A tie bar joins the two steering arms of a rover's axle and swivels on an M3 bolt at each end. A bearing piece is needed between bolt and bar, so that the bolt can be tight while the bar stays free.

- Tie bar: 3 mm aluminium plate with a reamed 5.00 mm eye.
- On one side of the bar lies a fixed steel washer, 9 across. On the other the bolt's head, 5.7 across, presses on this part.
- The bar must not come off over the bolt's head, even when the head is pulled against it.
- It swivels about 30° each way, with up to 190 N sideways from a stalled servo.
- Dust and grit, no regular greasing.
- Two axles make four pieces a year.

If the bolt clamped the bar itself, the steering would stiffen with every turn of the key. So this bush takes the clamping. Its shank is 3.4 mm long in a 3 mm bar, and the bar keeps 0.4 mm of play however tight the bolt is.

The shank is 4.96 across, 0.04 under the eye. A 3.1 mm hole for the bolt leaves a wall of 0.93 mm. Under a stalled servo the pressure is 190/(4.96 × 3) = 13 MPa, which brass carries at this slow swivelling without much grease. It also runs better on aluminium than a steel bolt's thread would.

A flange 8 mm across and 1 mm thick overlaps the eye by 1.5 mm all round and keeps the bar on, where the 5.7 mm head alone would hardly cover it. The shank is turned first, then the bush is drilled and parted off at the flange.

The model, in CadQuery:

```python
"""Tie bush."""

import cadquery as cq

BUSH_HOLE = 3.1
EDGE = 0.2
PIVOT_D = 5
PIVOT_PLAY = 0.4
TIE_T = 3

shank_r = (PIVOT_D - 0.04) / 2
shank_h = TIE_T + PIVOT_PLAY
flange_r = (PIVOT_D + 3) / 2
top = shank_h + 1

# Half the section of a solid of revolution about z, its outer corners broken
result = (
    cq.Workplane("XZ")
    .polyline(
        [
            (0, 0),
            (shank_r - EDGE, 0),
            (shank_r, EDGE),
            (shank_r, shank_h),
            (flange_r - EDGE, shank_h),
            (flange_r, shank_h + EDGE),
            (flange_r, top - EDGE),
            (flange_r - EDGE, top),
            (0, top),
        ]
    )
    .close()
    .revolve(360, (0, 0, 0), (0, 1, 0))
    .faces(">Z")
    .workplane(origin=(0, 0, top))
    .hole(BUSH_HOLE)
)
```
